- Rear wall of a mining loader's cab, and one of its two roll-over frames. Of the 511 kN side load at the roof (ISO 3471, for 59.6 t), it takes half.
- Datum: lower left inside corner; x to the machine's right, z up, mm.
- Fits inside the cab's plates: left wall up to z = 543, slope to (123, 686), roof at 686, right wall at x = 1,166, floor at 0. Their inside bends are 24 in radius.
- The driver needs a rear view between about z = 210 and 570.
- Two tail lamps at (378, 638) and (998, 638), a work lamp at (1,068, 428): each with two M8 bolts 150 apart and a cable.
- A rubber apron along the bottom: nine M10 bolts at z = 33, from x = 38, every 125.
- 60 a year.

A wall with a window is weak against a push from the side, unless some part of it stays broad. I shift the window to the left and leave a leg at the right that is 358 mm wide at the window's foot and 288 mm at its top.

I size that leg as if it stood alone. Half the roof load, 256 kN, acts 478 mm above the window's foot and gives 122 kNm. A plate of 20 mm has 20 × 358² / 6 = 427,000 mm³ there, so it sees 286 MPa, below the 345 that this steel bears at 20 mm. The narrow left leg and the roof help, but I don't count on them. The standard's energy test is still to be done.

The wall is one flat laser-cut piece of S355. Window corners are rounded by 50 to 110 mm, the largest at the foot of the broad leg. The three cable holes are cut with the outline. The bolt holes for lamps and apron are too narrow for a laser in 20 mm plate: they are drilled, 6.8 mm for M8 and 8.5 mm for M10, and tapped, so that the bolts go in from outside without nuts.

The part in build123d (millimetres):

```python
"""Cab rear. Drawn in the machine's x and z: the brief's datum lies at x = -1408, z = 2312. The outer face is at y = 0, and the plate lies ahead of it."""

from math import asin, atan2, cos, degrees, pi, radians, sin
from build123d import *

CAB_X = -1420
CAB_IN = -230
CAB_T = 12
CAB_FLOOR = 1470
CAB_LEDGE = 2300
CAB_EAVE = 2860
CAB_TOP = 3010
CAB_ROOF_X = -1290
PORTAL_T = 20
REAR_WINDOW = [(-1350, 2520, 50), (-600, 2520, 110), (-530, 2880, 70), (-1290, 2880, 90)]
TAIL_LAMP_X = (-1030, -410)
TAIL_LAMP_Z = 2950
WORK_LAMP_AT = (-340, 2740)
SILL_BOLTS = [(x, 2345) for x in range(-1370, -360, 125)]


def cross_plane(y=0):
    """Sketches in (x, z), facing the rear."""
    return Plane.XZ.offset(-y)


def toward(point, length, angle):
    return (point[0] + length * cos(radians(angle)), point[1] + length * sin(radians(angle)))


def heading(a, b):
    return degrees(atan2(b[1] - a[1], b[0] - a[0]))


def contour(points):
    """A closed wire through corners (u, v), filleted corners (u, v, radius) and corners about a centre."""
    at = [Vector(p[0], p[1]) for p in points]
    hand = 1 if sum(a.cross(b).Z for a, b in zip(at, at[1:] + at[:1])) > 0 else -1
    circles = [(c, hand * p[2] if len(p) == 4 else 0) for c, p in zip(at, points)]
    ways = [atan2((d - c).Y, (d - c).X) - asin((s - r) / (d - c).length) for (c, r), (d, s) in zip(circles, circles[1:] + circles[:1])]
    for i, p in enumerate(points):
        if len(p) == 3 and p[2]:
            turn = (ways[i] - ways[i - 1] + pi) % (2 * pi) - pi
            radius, middle = p[2] if turn > 0 else -p[2], ways[i - 1] + turn / 2
            circles[i] = (at[i] + Vector(-sin(middle), cos(middle)) * (radius / cos(turn / 2)), radius)
    touch = lambda i, way: circles[i][0] + Vector(sin(way), -cos(way)) * circles[i][1]
    edges = []
    for i, (_, radius) in enumerate(circles):
        if radius:
            turn = (ways[i] - ways[i - 1]) % (2 * pi if radius > 0 else -2 * pi)
            edges.append(Edge.make_three_point_arc(touch(i, ways[i - 1]), touch(i, ways[i - 1] + turn / 2), touch(i, ways[i])))
        edges.append(Edge.make_line(touch(i, ways[i]), touch((i + 1) % len(at), ways[i])))
        assert edges[-1].tangent_at(0).dot(Vector(cos(ways[i]), sin(ways[i]))) > 0, f"the radii at {points[i]} leave no straight"
    return Wire(edges)


def outline(plane, points):
    """The sketch of one outline, facing as its plane does."""
    face = Face(contour(points))
    return plane * (face if face.normal_at().Z > 0 else -face)


def discs(plane, centres, d):
    return [plane * Face(Wire.make_circle(d / 2, Plane((u, v, 0)))) for u, v in centres]


def beside(points, distance, closed=False):
    """The line that runs at a distance to the left of another."""
    result = []
    for i, p in enumerate(points):
        before = heading(points[i - 1], p) if i or closed else heading(p, points[1])
        after = heading(p, points[(i + 1) % len(points)]) if closed or i < len(points) - 1 else before
        turn = (after - before + 180) % 360 - 180
        corner = toward(p, distance / cos(radians(turn / 2)), before + turn / 2 + 90)
        result.append((*corner, p[2] - distance * (1 if turn > 0 else -1)) if len(p) > 2 and p[2] else corner)
    return result


def bent_line(points, t, radius):
    """One face of a bent plate with its radii; the metal lies t to the left, to the right if t is negative."""
    turns = [(heading(b, c) - heading(a, b) + 180) % 360 - 180 for a, b, c in zip(points, points[1:], points[2:])]
    return [points[0], *[(*p, radius + abs(t) * (turn * t > 0)) for p, turn in zip(points[1:], turns)], points[-1]]


def cut(sketch, depth=3000):
    """Cuts a sketch through the piece, to both sides of its plane."""
    faces = sketch if isinstance(sketch, list) else [sketch]
    extrude([face.translate(-face.normal_at() * depth) for face in faces], 2 * depth, mode=Mode.SUBTRACT)


def pattern(centre, du, dv):
    return [(centre[0] + u, centre[1] + v) for u in sorted({-du, du}) for v in sorted({-dv, dv})]


def window_hole(plane, window):
    cut(outline(plane, window), 2 * CAB_T)


CAB_SECTION = [(CAB_X, CAB_FLOOR), (CAB_X, CAB_EAVE), (CAB_ROOF_X, CAB_TOP), (CAB_IN, CAB_TOP)]
CAB_INSIDE = beside(bent_line(CAB_SECTION, -CAB_T, 2 * CAB_T), -CAB_T)

left, right, top = CAB_X + CAB_T, CAB_IN - CAB_T, CAB_TOP - CAB_T
with BuildPart() as p:
    extrude(outline(cross_plane(), [(left, CAB_LEDGE + CAB_T), *CAB_INSIDE[1:3], (right, top), (right, CAB_LEDGE + CAB_T, 2 * CAB_T)]), -PORTAL_T)
    window_hole(cross_plane(), REAR_WINDOW)
    lamps = [*[(x, TAIL_LAMP_Z) for x in TAIL_LAMP_X], WORK_LAMP_AT]
    cut(discs(cross_plane(), [c for at in lamps for c in pattern(at, 75, 0)], 8))
    cut(discs(cross_plane(), lamps, 30))
    cut(discs(cross_plane(), SILL_BOLTS, 10))

result = p.part
```
